Design the first gear of a tow tractor's drive. It sits on the motor's lower shaft end and turns a larger wheel in an oil bath.

- Mating wheel: 71 teeth, module 2, 20° pressure angle, 90 mm from the motor's axis. Its teeth lie 292 to 314 mm above the floor.
- Shaft: 16.01 mm in diameter, from a shoulder at 316 mm down to its end at 291 mm. A 5 × 5 × 20 mm key stands 2 mm proud of it.
- An M6 × 16 mm screw with a 22 mm washer, 2 mm thick, enters the shaft's end from below.
- Torque: 29 Nm from the motor at its peak, 45 Nm when the brake falls.
- Speed: up to 2,500 rpm, both ways.
- It must come off again for service.
- Yearly need: 150.

The centre distance settles the tooth count: 2 × 90 / 2 - 71 = 19, which is enough to avoid undercut. The teeth run the full 26 mm length, 2 mm past the wheel on each side, so small height errors cost no contact.

That length also puts the lower face 1 mm beyond the shaft's end. The washer thus clamps the gear against the shoulder, and doesn't bottom on the shaft. The 16 mm bore is a light press on 16.01 mm. The screw reaches only 14 mm past its washer, too short to start a 26 mm gear, so a long M6 stud with a nut draws it on cold before the screw goes in. A puller takes it off.

At 45 Nm the teeth carry 45 / 0.019 = 2.4 kN. I choose 16MnCr5, turned, hobbed, broached for the key, case-hardened and ground: hard flanks over a tough core. The keyway lies under a tooth and leaves nearly 6 mm of metal to the root.

The part in CadQuery (millimetres):

```python
"""Motor pinion."""

from math import acos, cos, pi, radians, sin, tan
import cadquery as cq

LEAD_IN = 0.8
SPUR_M, SPUR_TEETH, SPUR_Z, SPUR_W = 2, 19, 292, 22
BACKLASH = 0.2
BORE = 16
KEY_WIDTH, KEY_DEPTH = 5, 2.3  # DIN 6885: width, depth in hub


def half_tooth(module, teeth, r):
    """Half the angle that a 20 degree involute tooth takes at radius r."""
    pitch, pressure = module * teeth / 2, radians(20)
    roll = acos(min(pitch * cos(pressure) / r, 1))
    thick = module * pi / 2 - BACKLASH
    return thick / 2 / pitch + tan(pressure) - pressure - tan(roll) + roll


def gear_outline(plane, module, teeth):
    """An involute spur gear with a tooth on +x."""
    root, tip = module * (teeth / 2 - 1.25), module * (teeth / 2 + 1)
    foot = module * teeth / 2 * cos(radians(20))
    middle = 0.55 * foot + 0.45 * tip

    def spot(r, side, k):
        a = 2 * pi * k / teeth + side * half_tooth(module, teeth, r)
        return r * cos(a), r * sin(a)

    sketch = plane.moveTo(*spot(root, -1, 0))
    for k in range(teeth):
        if k:
            sketch = sketch.lineTo(*spot(root, -1, k))
        sketch = (
            sketch.lineTo(*spot(foot, -1, k))
            .threePointArc(spot(middle, -1, k), spot(tip, -1, k))
            .lineTo(*spot(tip, 1, k))
            .threePointArc(spot(middle, 1, k), spot(foot, 1, k))
            .lineTo(*spot(root, 1, k))
        )
    return sketch.close()


low, high = SPUR_Z - 2, SPUR_Z + SPUR_W + 2
r_tip, r_bore = SPUR_M * (SPUR_TEETH + 2) / 2, BORE / 2

# turned blank, with a lead-in on every corner
blank = (
    cq.Workplane("XZ")
    .polyline([
        (r_bore + LEAD_IN, low),
        (r_tip - LEAD_IN, low),
        (r_tip, low + LEAD_IN),
        (r_tip, high - LEAD_IN),
        (r_tip - LEAD_IN, high),
        (r_bore + LEAD_IN, high),
        (r_bore, high - LEAD_IN),
        (r_bore, low + LEAD_IN),
    ])
    .close()
    .revolve(360, (0, 0), (0, 1))
)

teeth = gear_outline(cq.Workplane("XY", origin=(0, 0, low)), SPUR_M, SPUR_TEETH).extrude(high - low)

keyway = cq.Workplane("XY", origin=(0, 0, low)).box(
    r_bore + KEY_DEPTH, KEY_WIDTH, high - low, centered=(False, True, False)
)

result = blank.intersect(teeth).cut(keyway)
```
